Three spur gears on the outside of a crawler's track need a watertight lid. It is the widest point of the vehicle.

Datum: the track plate's outer face; f forward from the sprocket's axis.

- Gear axes at f 0, 43.5 and 74.25; tip radii 27, 19.5 and 14.25 mm. The gears end 3.5 mm above the face. The largest has a recess of 15 mm diameter round its axis; the recess's floor and the shaft's end lie 0.5 mm below the face.
- The plate's recess is a band round a 29.45 mm radius at f 0 and a 16.85 mm radius at f 74.25, 6 mm deep. Its mouth is widened by 1.1 mm for an O-ring of 1.5 mm cord.
- M3 threads in the plate at f 37 and 81, 28 mm to each side.
- M4 cap screws in the plate at f 59, 29 mm to each side. Their heads lie in 7.6 mm counterbores, 0.2 mm below the face.
- The middle gear's 10 mm pin ends 5.5 mm above the face and needs support there: 740 N sideways.
- The plate is flat to 35 mm from the axes' line.
- Height above the face: 8 mm at most.
- Water at 0.5 MPa; pipe walls scrape past. A way to leak-test the gear space is needed.
- 80 a year.

All four screw threads lie well forward of the sprocket's axis, so screws can't press a face seal evenly. I use a spigot instead. It stands 4.5 mm into the recess and squeezes the O-ring sideways, and the M3 screws only keep the cover on.

The cover is milled from brass C360 and stands 7 mm high. Over the largest gear the roof is 3 mm thick, and 1.24 × 0.5 × (27.8/3)² = 53 MPa is moderate for this brass.

A blind bore of 10.03 mm, 1.7 mm deep, carries the pin's end. Its bearing pressure is about 60 MPa, and 1.3 mm of roof remains over it.

The leak-test port is an M4 thread in a boss on the sprocket's axis, its plug sunk below the surface. The front edge is a ramp and the rest is chamfered by 3.5 mm, so that walls slide off. Two M3 jacking holes and two notches lift the cover against its O-ring. The notches are cut from the plate's face to 2 mm above it, so that a blade gets under the cover's edge; open at the top instead, they would leave a 2 mm lip on the plate and nothing to lift. The chamfer leaves 1.5 mm of brass over them at the edge, and 4.1 mm at their root. The jacking holes stand at f 51, where the plate is flat: at f 59 they would be only 1 mm off the middle of the plate's M4 screws, and burr the sockets in their heads.

CAD program (CadQuery, mm):

```python
"""Gear cover. Its spigot squeezes the O-ring sideways, so the seal asks nothing of the screws. The gears under it are packed with grease.

x is outward, with the plate's outer face at x = 38; y is rearward, with the sprocket's axis at y = 181, so f = 181 - y."""

import math
import cadquery as cq

SIDES = (1, -1)
CLEAR = {2: 2.4, 2.5: 2.9, 3: 3.4, 4: 4.5, 5: 5.5, 6: 6.6, 8: 8.4}
COUNTERBORE = {2: 4.3, 2.5: 5.2, 3: 6.2, 4: 7.6, 5: 9.5, 6: 11}
BUTTON_HEAD = {3: 5.7, 4: 7.6, 5: 9.5, 6: 10.5, 8: 14}  # ISO 7380
PLUG_SEAT = (6.5, 0.75)
DRIVE_Y = 181
PLATE_X = 38
COVER_X, COVER_R, COVER_CHAMFER, COVER_RAMP, COVER_NOTCH_Y = 45, 35, 3.5, (76, 94), (141, 156)
COVER_SPIGOT_L, COVER_SPIGOT_WALL = 4.5, 1.6
PLUG_SUNK = 2.3
PLUG_BOSS_R = 6
PLUG_BOSS_X = 38.5
COVER_SCREWS = [(y, s * 28) for y in (100, 144) for s in SIDES]
SPUR_M, SPUR_TEETH, GEAR_X = 1.5, (17, 24, 34), (32.5, 41.5)
IDLE_GEAR_Y = DRIVE_Y - SPUR_M * (SPUR_TEETH[1] + SPUR_TEETH[2]) / 2
CROSS_Y = IDLE_GEAR_Y - SPUR_M * (SPUR_TEETH[0] + SPUR_TEETH[1]) / 2
GEAR_ROOMS = [(CROSS_Y, 15.2), (IDLE_GEAR_Y, 20.3), (DRIVE_Y, 27.8)]
IDLER_PIN_D, IDLER_PIN_X = 10, (27.5, 43.5)

SPIGOT_X = PLATE_X - COVER_SPIGOT_L
ROOM_X = GEAR_X[1] + 0.5


def on_x(x):
    """A workplane at x, drawn as y, z, that looks outward."""
    return cq.Workplane("YZ", origin=(x, 0, 0))


def band(x, y0, r0, y1, r1):
    """The outline of a band laid round two circles on the y axis."""
    u = (r0 - r1) / (y1 - y0)
    v = math.sqrt(1 - u**2)
    return (
        on_x(x)
        .moveTo(y0 + r0 * u, r0 * v)
        .threePointArc((y0 - r0, 0), (y0 + r0 * u, -r0 * v))
        .lineTo(y1 + r1 * u, -r1 * v)
        .threePointArc((y1 + r1, 0), (y1 + r1 * u, r1 * v))
        .close()
    )


cover = (
    on_x(PLATE_X)
    .moveTo(COVER_RAMP[0], -COVER_R)
    .lineTo(DRIVE_Y, -COVER_R)
    .threePointArc((DRIVE_Y + COVER_R, 0), (DRIVE_Y, COVER_R))
    .lineTo(COVER_RAMP[0], COVER_R)
    .close()
    .extrude(COVER_X - PLATE_X)
    .faces(">X")
    .edges("not <Y")
    .chamfer(COVER_CHAMFER)
)
ramp = (
    cq.Workplane("XY")
    .polyline([(PLATE_X + 0.6, COVER_RAMP[0]), (COVER_X, COVER_RAMP[1]), (COVER_X, COVER_RAMP[0])])
    .close()
    .extrude(COVER_R, both=True)
)
cover = cover.cut(ramp)

(y0, r0), (y1, r1) = GEAR_ROOMS[::2]
spigot = (
    band(SPIGOT_X, y0, r0 + COVER_SPIGOT_WALL, y1, r1 + COVER_SPIGOT_WALL)
    .extrude(COVER_SPIGOT_L)
    .faces("<X")
    .edges()
    .chamfer(0.6)
)
cover = cover.union(spigot)
for y, r in GEAR_ROOMS:
    cover = cover.cut(on_x(SPIGOT_X).center(y, 0).circle(r).extrude(ROOM_X - SPIGOT_X))

# for prying it off, with a blade on the plate
notches = (
    on_x(PLATE_X)
    .pushPoints([(sum(COVER_NOTCH_Y) / 2, s * (COVER_R + 2.2)) for s in SIDES])
    .rect(COVER_NOTCH_Y[1] - COVER_NOTCH_Y[0], 9.6)
    .extrude(2)
    .edges("|X")
    .fillet(3.1)
)
cover = cover.cut(notches)

# carries the idler pin's outer end
pin_hole = (
    on_x(ROOM_X)
    .center(IDLE_GEAR_Y, 0)
    .circle((IDLER_PIN_D + 0.03) / 2)
    .extrude(IDLER_PIN_X[1] - GEAR_X[1] - 0.3)
)
cover = cover.cut(pin_hole)

cover = (
    cover.faces(">X")
    .workplane(origin=(COVER_X, 0, 0))
    .pushPoints(COVER_SCREWS)
    .cboreHole(CLEAR[3], COUNTERBORE[3], 3.2, COVER_X - PLATE_X)
)

# An M4 port for the leak test. The plug's head seats on metal, over an O-ring.
boss = on_x(PLUG_BOSS_X).center(DRIVE_Y, 0).circle(PLUG_BOSS_R).extrude(ROOM_X - PLUG_BOSS_X)
cover = (
    cover.union(boss)
    .faces(">X")
    .workplane(origin=(COVER_X, 0, 0))
    .pushPoints([(DRIVE_Y, 0)])
    .cboreHole(4, PLUG_SEAT[0], PLUG_SUNK + PLUG_SEAT[1], COVER_X - PLUG_BOSS_X)
    .faces(">X")
    .workplane(origin=(COVER_X, 0, 0))
    .pushPoints([(DRIVE_Y, 0)])
    .hole(BUTTON_HEAD[4] + 0.4, PLUG_SUNK)
)

# jacking holes, clear of the plate's screws
cover = (
    cover.faces(">X")
    .workplane(origin=(COVER_X, 0, 0))
    .pushPoints([(130, s * 28) for s in SIDES])
    .hole(3, COVER_X - PLATE_X)
)

result = cover
```
